This part holds the top of a grinder's lift screw in the cross slide, carries up to 2π × 4,000 × 0.3 = 7,540 N (4 N m at the handwheel, 1 mm a turn, 30% efficiency) and leads oil through its bearing. Datum is the slide's top face on the screw's axis; angles run anticlockwise from above, with 0° to the right.

- Slide: a 70 mm bore right through; M5 threads on 42 mm radius at 30°, 150° and 270°; an oil port at 44 mm radius, 300°.
- Screw: a 20 mm journal in a bush of 26 mm outside and 25 mm length.
- Thrust bearing, 35 mm across and 10 mm high, seated level with the datum.
- Worm wheel: its hub ends 32.2 mm below the datum, and the screw must not lift noticeably. The oil must drip on the gears at 90°.
- A cap closes the top. Its flat rim surrounds a hollow, 40 mm across and 17 mm deep, for the bearing's upper part, the screw's lock nut and the screw's end, 22 mm above the datum.
- The column's flange begins 50 mm from the axis.

Dusty outside, oily inside; 200 a year.

The screw has to stand square to the slide, so spigot, flange and bush seat are turned in one set-up, from C45 bar.

The 69.96 mm spigot centres the part in the slide. It reaches 32 mm down, to within 0.2 mm of the worm wheel's hub, and so keeps the screw from lifting further.

The flange is 98 mm across, which leaves 1 mm to the column's flange. It is 6 mm thick; where it meets the spigot, 7,540/(π × 70 × 6) is 6 MPa. A recess of 36 mm, as deep as the flange, takes the thrust bearing. The bush is pressed into the bore below it.

Oil comes up a 4 mm hole over the slide's port and crosses the flange in a milled groove, 1.5 mm deep, to the bearing. A second groove leads to a hole at 28 mm radius, from which it drips on the gears. The cap closes both grooves, so no drilled cross passages are needed. The finish is blackened.

The model, in OpenSCAD:

```openscad
// Lift housing. z = 0 is its seat on the slide; it carries the screw's bush and thrust bearing.

$fn = 96;
eps = 0.01;

OIL_GROOVE_DEPTH = 1.5;
OIL_GROOVE_W = 4;
LIFT_OIL = [44, 300];  // radius and angle about the lift screw
LIFT_DRIP = [28, 90];
LIFT_SPIGOT_D = 70;
LIFT_BOLTS_R = 42;
LIFT_FLANGE = 6;
CLEAR_M5 = 5.5;

r = LIFT_SPIGOT_D / 2 - 0.02;

function polar(radius, angle) = [radius * cos(angle), radius * sin(angle)];

module body() {
    rotate_extrude($fn = 240)
        polygon([
            [12.99, -31.5], [13.49, -32],
            [r - 1, -32], [r, -31],
            [r, 0],
            [48.5, 0], [49, 0.5],
            [49, LIFT_FLANGE - 0.5], [48.5, LIFT_FLANGE],
            [18, LIFT_FLANGE], [18, 0],
            [12.99, 0]
        ]);
}

module bolt_holes() {
    for (k = [0 : 2])
        translate(concat(polar(LIFT_BOLTS_R, 30 + 120 * k), -eps))
            cylinder(d = CLEAR_M5, h = LIFT_FLANGE + 2 * eps);
}

module oil_way(radius, angle) {
    translate(concat(polar(radius, angle), -32 - eps))
        cylinder(d = OIL_GROOVE_W, h = 32 + LIFT_FLANGE + 2 * eps);

    translate([0, 0, LIFT_FLANGE - OIL_GROOVE_DEPTH])
        linear_extrude(OIL_GROOVE_DEPTH + eps)
            hull()
                for (end = [radius, 15])
                    translate(polar(end, angle))
                        circle(d = OIL_GROOVE_W);
}

difference() {
    body();
    bolt_holes();
    // oil comes up through the flange, runs through the thrust bearing and drips on the worm
    for (way = [LIFT_OIL, LIFT_DRIP])
        oil_way(way[0], way[1]);
}
```
